A lifting beam has a curved dip in its middle and a flat arm at each end. This part closes the top of one arm.

1. Datum: the beam's middle, with x along it. The dip's 12 mm plate ends at x = 607 on its upper face and x = 613 on its lower one, and is 326 mm wide.
2. The beam's end plate begins at x = 940.
3. Two upright webs, 15 mm thick and 229 mm high, carry the part. Their outer faces are 286 mm apart, and their tops lie 12 mm below the beam's top surface.
4. A jack pushes up at x = 760 with at most 96 kN, on a 28 mm seat that is welded between the webs right under this part. The screw that ties its rod has a 30 mm head and goes in from above. Lowered, the beam rests instead on an ear beyond each end plate, at x = 1052, which bears up to 61 kN, a quarter of the 25 t load.
5. The top must be smooth across its joints.
6. Four per platform, 24 a year; indoor use, painted.

This plate is the arm's upper flange. The arm's greatest moment is at the dip, with the loaded beam lowered: 61 kN x 439 mm = 27 kN m. The jack makes only 96 kN x 147 mm = 14 kN m. Plate and webs together have a section modulus of about 800 cm3 at the top, so the plate sees 34 MPa. Strength therefore doesn't set the thickness. The webs do, by stopping 12 mm below the surface, and this also matches the dip's plate.

It is a rectangle of 327 x 326 mm, cut from S355. It starts at x = 613, where it meets the lower corner of the dip's sloping end. The joint opens to 6 mm at the top, a ready groove for a weld that can be ground flush. The other end, at x = 940, butts against the end plate. Left square, it would lose its whole weld when the joint is ground flush, so its upper edge is bevelled at 45 degrees, 10 mm deep. The plate goes in with this bevel up; turned half round on the flat, it fits the opposite arm too. At the sides the plate stands 20 mm past the webs, which leaves a ledge for their fillet welds.

A 35 mm hole at x = 760 lets the screw's head through with 2.5 mm all round.

The model, in FreeCAD:

```python
"""Beam top."""

import FreeCAD as App
import Part
from FreeCAD import Vector

SKIN = 12
BEAM_HALF = 163
BEAM_X = 940
DIP_X = 607
SEAM_GAP = 6
TOP_BEVEL = 10
JACK_X = 760
ROD_SINK_D = 35


def make_beam_top():
    x0 = DIP_X + SEAM_GAP
    p = Part.makeBox(BEAM_X - x0, 2 * BEAM_HALF, SKIN, Vector(x0, -BEAM_HALF, -SKIN / 2))
    p = p.cut(Part.makeCylinder(ROD_SINK_D / 2, SKIN + 2, Vector(JACK_X, 0, -SKIN / 2 - 1)))  # for the head of the rod's screw
    edges = [e for e in p.Edges
             if abs(e.CenterOfMass.x - BEAM_X) < 1e-4 and abs(e.CenterOfMass.z - SKIN / 2) < 1e-4]
    return p.makeChamfer(TOP_BEVEL, edges)  # for the weld to the end plate, ground flush


result = make_beam_top()
Part.show(result)
```
